A hydraulic wheel motor drives the front wheel of a tracked crawler. The hub carries the wheel on the motor's shaft. Make 40 a year.

Datum: the large end of the shaft's taper, measured outward.

- Taper 45 mm at the datum, 1:10, 54 mm long; then an M30 × 2 thread 28 mm long.
- The shaft's key is 12 mm wide and 40 mm long, centred at 27 mm. Its top lies 24 mm from the axis.
- The nut measures 46 mm across flats, with a 56 mm flange.
- The wheel seats at 60 mm. It has a 94 mm centre hole and five M14 × 1.5 bolts on a 140 mm circle.
- Inward of that face, the wheel leaves 180 mm clear diameter.
- The motor's housing ends 7 mm behind the datum.
- Torque 1,420 Nm, at most 1,530 Nm, in both directions; radial load up to 10.6 kN.
- Mud and water.

Torque that reverses would hammer a key loose, so the taper has to carry it. With 600 Nm on the nut, the thread pulls with about 100 kN. At a friction of 0.12 the taper then holds about 1,500 Nm, and the key covers the rest.

I turn the hub from C45, bore the taper and broach the keyway through. The bore is 56 mm long, 2 mm longer than the shaft's taper. The nut therefore always draws on the hub and never lands on the shaft's shoulder.

The nut sits in a recess 70 mm wide, which leaves room for a socket. Round the taper the body is 76 mm thick. The flange is 170 mm across, inside the wheel's 180 mm, and 16 mm thick for the M14 × 1.5 threads.

A 93.7 mm pilot stands 10 mm proud and centres the wheel while the bolts go in.

The part in build123d (millimetres):

```python
"""Drive hub. Drawn onto the motor's taper with 600 Nm on the nut; the taper alone then carries 1,500 Nm.

z runs outward along the shaft; the brief's datum, the large end of the taper, lies at z = 175.
"""

import math
from build123d import *

def sin(degrees):
    return math.sin(math.radians(degrees))


def cos(degrees):
    return math.cos(math.radians(degrees))


def step(point, angle, along, left=0):
    """The point so far along a heading, and so far to the left of it."""
    return (point[0] + along * cos(angle) - left * sin(angle), point[1] + along * sin(angle) + left * cos(angle))


HUB_KEY = (12, 8, 40, 5)
WHEEL_BOLTS = 5
WHEEL_PCD = 140
WHEEL_BORE = 94
HUB_FACE = 235
HUB_NOSE = 262
HUB_FLANGE_D = 170
HUB_FLANGE_T = 16
PILOT_D, PILOT_END = WHEEL_BORE - 0.3, HUB_FACE + 10
DRIVE_HUB_BACK, DRIVE_HUB_D, HUB_NUT_AT, HUB_NUT_ROOM = 175, 76, 231, 70
TAPER_D = 45
TAPER = 0.1
DRIVE_KEY_D = 42


def rounded(corners):
    """A face from corners (x, y) or (x, y, radius)."""
    points = [c[:2] for c in corners]
    if sum(a[0] * b[1] - a[1] * b[0] for a, b in zip(points, points[1:] + points[:1])) < 0:
        points.reverse()
    face = Face(Wire.make_polygon(points))
    for x, y, radius in (c for c in corners if len(c) == 3):
        face = face.fillet_2d(radius, [face.vertices().sort_by_distance((x, y, 0))[0]])
    return face


def ring(d, count, start=0):
    return [step((0, 0), start + k * 360 / count, d / 2) for k in range(count)]


def turned(profile):
    """A body of revolution about z from corners (radius, z)."""
    with BuildPart() as part:
        with BuildSketch(Plane.XZ):
            add(rounded(profile))
        revolve(axis=Axis.Z)
    return part.part


def hub_outside(back, d):
    flange, pilot, under = HUB_FLANGE_D / 2, PILOT_D / 2, HUB_FACE - HUB_FLANGE_T
    return [(d / 2 - 1, back), (d / 2, back + 1), (d / 2, under), (flange - 1, under), (flange, under + 1), (flange, HUB_FACE - 1), (flange - 1, HUB_FACE), (pilot, HUB_FACE), (pilot, PILOT_END - 1), (pilot - 1, PILOT_END)]


def keyway_top(key, d):
    return d / 2 + key[1] - key[3] + 0.3


def on_taper(z):
    """The corner (radius, z) on the motor shaft's taper."""
    return (TAPER_D - TAPER * (z - DRIVE_HUB_BACK)) / 2, z


room = HUB_NUT_ROOM / 2
with BuildPart() as hub:
    add(turned([*hub_outside(DRIVE_HUB_BACK, DRIVE_HUB_D), (room + 1, PILOT_END), (room, PILOT_END - 1), (room, HUB_NUT_AT), on_taper(HUB_NUT_AT), on_taper(DRIVE_HUB_BACK + 1), (TAPER_D / 2 + 1, DRIVE_HUB_BACK)]))
    with Locations(*ring(WHEEL_PCD, WHEEL_BOLTS)):
        Cylinder(7, 2 * HUB_NOSE, mode=Mode.SUBTRACT)
    Box(keyway_top(HUB_KEY, DRIVE_KEY_D), HUB_KEY[0], HUB_NOSE, align=(Align.MIN, Align.CENTER, Align.MIN), mode=Mode.SUBTRACT)

result = hub.part
```
